Twelve separate teeth close into a ring to form a servo motor's stator. This sheet makes up the main length of each tooth, 87 mm of it.

From the motor's axis: the ring is shrunk into a 90 mm housing bore with 0.1 mm of grip, and the rotor inside is 52.9 mm across with ten poles. Each tooth carries 22 turns of 1.3 mm square wire, in three layers of up to eight rows at a 1.4 mm pitch. The coil is wound before the ring is closed, over 0.25 mm film. A 4 mm dowel in the housing reaches in to 43.8 mm from the axis and guides one tooth by its back.

The field alternates at 167 Hz, or 250 Hz at top speed. Peak torque puts an average of about 90 N sideways on a tooth. The sheets must reach the winder as a firm stack. Volume: 41.8 million sheets a year.

An alternating field calls for thin, insulated electrical steel: M400-50A, 0.5 mm thick. At 41.8 million a year only a progressive die makes sense, and it also stacks the sheets. Two half-sheared pegs, 2 mm across and 0.3 mm high, press into the sheet below.

The tooth has parallel sides 7 mm apart, so the coil lies flat against it. From shoe to yoke the slot is 11.8 mm deep. Eight rows take 7 × 1.4 + 1.3 = 11.1 mm, and the film twice 0.25 mm. The yoke carries about half of a tooth's flux, so 3.4 mm at the joints matches the 7 mm tooth.

The bore is 54 mm, which leaves 0.55 mm to the rotor. The outside is 90.1 mm for the shrink fit. A tongue at one end of the yoke and a groove at the other line up the neighbours. Behind the tooth, a notch 4.3 mm wide with its floor at 43.5 mm radius runs along the dowel.

The model, in FreeCAD:

```python
"""Stator lamination."""

import math
import FreeCAD as App
import Part
from FreeCAD import Vector

SLOTS = 12
SHEET_T = 0.5
STATOR_D, STATOR_BORE, STATOR_GRIP = 90, 54, 0.1  # 0.04 of the grip is left at rated load
NOTCH_W = 4.3
NOTCH_R = 43.5
TOOTH_W, SHOE_R, YOKE_R, SLOT_MOUTH, SLOT_CORNER = 7, 28.4, 40.2, 4.5, 0.5
TONGUE_R, TONGUE_W, TONGUE_H = 43.5, 2, 0.5
LOCK_D, LOCK_H, LOCK_GRIP, TOOTH_LOCKS = 2, 0.3, 0.02, [(32, 0), (40.5, 0)]  # half-sheared pegs that interlock the sheets
Z = Vector(0, 0, 1)


def slope(degrees):
    return math.tan(math.radians(degrees))


def polar(radius, degrees):
    return radius * math.cos(math.radians(degrees)), radius * math.sin(math.radians(degrees))


def turned(x, y, degrees):
    return polar(math.hypot(x, y), math.degrees(math.atan2(y, x)) + degrees)


def outline(corners):
    """A closed outline through (u, v) or (u, v, radius)."""
    points = [Vector(c[0], c[1], 0) for c in corners]
    bends = []
    for i, corner in enumerate(corners):
        point = points[i]
        if len(corner) == 2:
            bends.append([point])
            continue
        radius = corner[2]
        back = (points[i - 1] - point).normalize()
        ahead = (points[(i + 1) % len(points)] - point).normalize()
        half = back.getAngle(ahead) / 2
        reach = radius / math.tan(half)
        middle = point + (back + ahead).normalize() * (radius / math.sin(half) - radius)
        bends.append([point + back * reach, middle, point + ahead * reach])
    edges = []
    for i, bend in enumerate(bends):
        edges.append(Part.LineSegment(bends[i - 1][-1], bend[0]).toShape())
        if len(bend) == 3:
            edges.append(Part.Arc(*bend).toShape())
    return Part.Face(Part.Wire(edges))


HALF_SLOT = 180 / SLOTS


def slot_corners():
    """One slot, centred on +x, between teeth with parallel sides."""
    side = TOOTH_W / 2
    tip = (SHOE_R - SLOT_MOUTH / 2 / math.sin(math.radians(HALF_SLOT))) * slope(HALF_SLOT)
    half = [(STATOR_BORE / 2 - 2, -SLOT_MOUTH / 2), turned(SHOE_R, tip, -HALF_SLOT),
            (*turned(SHOE_R, side, -HALF_SLOT), SLOT_CORNER), (*turned(YOKE_R, side, -HALF_SLOT), SLOT_CORNER)]
    return [*half, (YOKE_R / math.cos(math.radians(HALF_SLOT)), 0), *[(c[0], -c[1], *c[2:]) for c in half[::-1]]]


def notch_corners():
    """Behind each tooth. The winder's chuck holds the segment by it, the top one runs on the dowel, and the resin keys into all."""
    half, out = NOTCH_W / 2, STATOR_D / 2 + 0.5
    return [(NOTCH_R, half, 0.3), (out, half), (out, -half), (NOTCH_R, -half, 0.3)]


def segment(thickness):
    """One tooth on +x with its twelfth of the yoke, which has a tongue at one end and a groove at the other."""
    joint = [(TONGUE_R - TONGUE_W / 2, 0), (TONGUE_R, TONGUE_H, 0.8), (TONGUE_R + TONGUE_W / 2, 0), (STATOR_D, 0)]
    ends = [[(*turned(x, y, side * HALF_SLOT), *radius) for x, y, *radius in joint[::-side]] for side in (-1, 1)]
    up = Z * thickness
    ring = Part.makeCylinder((STATOR_D + STATOR_GRIP) / 2, thickness)
    ring = ring.cut(Part.makeCylinder(STATOR_BORE / 2, thickness))
    ring = ring.rotated(Vector(0, 0, 0), Z, 180)  # keeps the seams away from the tooth
    tooth = ring.common(outline([(0, 0), *ends[0], *ends[1]]).extrude(up))
    slot = outline(slot_corners()).extrude(up)
    for angle in (HALF_SLOT, -HALF_SLOT):
        tooth = tooth.cut(slot.rotated(Vector(0, 0, 0), Z, angle))
    return tooth.cut(outline(notch_corners()).extrude(up))


locks = TOOTH_LOCKS
thickness = SHEET_T
peg = LOCK_H

sheet = segment(thickness)
for x, y in locks:
    sheet = sheet.fuse(Part.makeCylinder((LOCK_D + LOCK_GRIP) / 2, peg, Vector(x, y, -peg)))
for x, y in locks:
    sheet = sheet.cut(Part.makeCylinder(LOCK_D / 2, peg, Vector(x, y, thickness - peg)))

result = sheet.removeSplitter()
Part.show(result)
```
